- Job: joins an artificial hand to the wrist unit of an arm prosthesis, and can be exchanged by a workshop.
- Datum: the wrist face, where hand and unit meet.
- Outward: the unit's 1/2-20 UNF thread, 16 mm deep.
- Inward: an M12 x 1.5 thread in brass, open to 18 mm, behind a counterbore 14.2 mm across and 1.5 mm deep.
- Nothing but the outward thread may stand proud of the face.
- Loads: 200 N pull, 5 N m twist, and 100 N sideways acting 72 mm into the hand.
- Sweat and splashes; 1,500 a year.

The side load decides the strength: 100 N x 72 mm is 7.2 N m. The weakest solid section is the thread relief, 9.8 mm across, where that makes about 78 MPa. Stainless 303 yields at about three times as much, resists sweat and turns well, so I turn the stud from bar in two chuckings.

The outer end stands 15 mm out and so can't bottom in the unit. A neck of 10.8 mm, below the thread's root, lets the faces close. A 14 mm collar, 1.5 mm thick, fills the counterbore and stops the stud flush. The inner end reaches 17.5 mm, half a millimetre short of the thread's end.

With the hand finished, only the outer end can be reached, so I broach a 6 mm hexagon socket there, 5 mm deep. Its drilled hole ends before the neck and leaves that section solid. Unscrewing twist is left to thread locker.

CAD program (build123d, mm):

```python
"""Wrist stud. Its collar seats in the insert, flush with the wrist face."""

import math
from build123d import *

STUD_D = 12.7
STUD_OUT = 15
STUD_NECK_D, STUD_NECK = 10.8, 2
COLLAR_D, COLLAR = 14, 1.5
SOCKET_D = 12
STUD_IN, STUD_RELIEF_D, STUD_RELIEF = 17.5, 9.8, 3
STUD_CHAMFER = 1
KEY_AF, KEY_DEPTH, KEY_DRILL_D, KEY_DRILL_DEPTH = 6, 5, 6, 7  # socket for a 6 mm hexagon key
DRILL_POINT = 140

point = KEY_DRILL_D / 2 / math.tan(math.radians(DRILL_POINT / 2))
with BuildPart() as stud:
    with BuildSketch(Plane.XZ):
        Polygon(
            (0, KEY_DRILL_DEPTH + point - STUD_OUT), (KEY_DRILL_D / 2, KEY_DRILL_DEPTH - STUD_OUT), (KEY_DRILL_D / 2, -STUD_OUT),
            (STUD_D / 2 - STUD_CHAMFER, -STUD_OUT), (STUD_D / 2, STUD_CHAMFER - STUD_OUT), (STUD_D / 2, -STUD_NECK),
            (STUD_NECK_D / 2, -STUD_NECK), (STUD_NECK_D / 2, 0), (COLLAR_D / 2, 0), (COLLAR_D / 2, COLLAR),
            (STUD_RELIEF_D / 2, COLLAR), (STUD_RELIEF_D / 2, COLLAR + STUD_RELIEF), (SOCKET_D / 2, COLLAR + STUD_RELIEF),
            (SOCKET_D / 2, STUD_IN - STUD_CHAMFER), (SOCKET_D / 2 - STUD_CHAMFER, STUD_IN), (0, STUD_IN),
            align=None,
        )
    revolve(axis=Axis.Z)
    with BuildSketch(Plane.XY.offset(-STUD_OUT)):
        RegularPolygon(KEY_AF / 2, 6, major_radius=False)
    extrude(amount=KEY_DEPTH, mode=Mode.SUBTRACT)

result = stud.part
```
